- Closes the lower end of a small oil shock absorber and keeps two rod seals in their chamber.
- Datum: the cylinder's end face. Its M10 x 0.75 thread runs 4.5 mm up from there to a 10.8 mm barrel. The seal chamber, 5.6 mm across, opens in the end face.
- A polished 3 mm rod slides through, 25 mm stroke.
- At full stroke a rubber ring on the rod, 8 mm across, strikes the cap from below with up to 190 N.
- A coil spring, 14.6 mm inside, works round it and must not rub.
- Wet and gritty outside, oil inside; visible, in red.
- 24,000 a year.

The blow from below presses this cap against the cylinder's end, so the thread only has to hold the seals in. A short cup is enough: 2 mm of thread, a 1.2 mm groove and a 1.5 mm floor, 4.7 mm in all. The cup stops 1.3 mm short of the barrel, so its rim never seats before the floor.

The groove lies against the floor and is 10.3 mm across. Without it the thread would run right down to the floor, where no tool can finish it: its last turns would jam on the cylinder before the floor seats, and the thread would take the blow. The groove leaves 2 mm of thread, enough to hold the seals in, and a wall of 0.85 mm.

The outside is 12 mm, which leaves 1.3 mm all round to the spring. The floor's hole is 3.2 mm: the rod passes without touching, and the gap of 0.1 mm is too small for the seals to creep into.

I turn it from 6061 aluminium bar, since a fine thread and a true hole come from one set-up: drill, bore, groove, thread, part off. Red anodising gives the colour and guards against the wet.

The part in FreeCAD (millimetres):

```python
"""Seal cap. z runs up along the rod; the origin is in the shock absorber's top eye, so the cylinder's end face lies at z = -46."""

import FreeCAD as App
import Part
from FreeCAD import Vector

SHOCK_D = 12
ROD_D = 3
BODY_FLOOR = 41
BODY_END = 46
SEAL_CAP_END = 47.5


def cylinder(d, start, end):
    """A cylinder about the z axis, from start up to end."""
    return Part.makeCylinder(d / 2, end - start, Vector(0, 0, start))


SEAL_THREAD = 10
SEAL_GROOVE = (10.3, 1.2)  # diameter and width; the thread runs out into it, so that the floor seats on the cylinder
SEAL_CAP = (-BODY_FLOOR - 1.8, (SHOCK_D, -SEAL_CAP_END))

start, (d, end) = SEAL_CAP
chamfer = 0.3

cap = cylinder(d, end, start)
cap = cap.makeChamfer(chamfer, [e for e in cap.Edges if isinstance(e.Curve, Part.Circle)])
cap = cap.cut(cylinder(ROD_D + 0.2, end - 1, start + 1))
cap = cap.cut(cylinder(SEAL_THREAD, -BODY_END, 0))
cap = cap.cut(cylinder(SEAL_GROOVE[0], -BODY_END, SEAL_GROOVE[1] - BODY_END))

result = cap.removeSplitter()
Part.show(result)
```
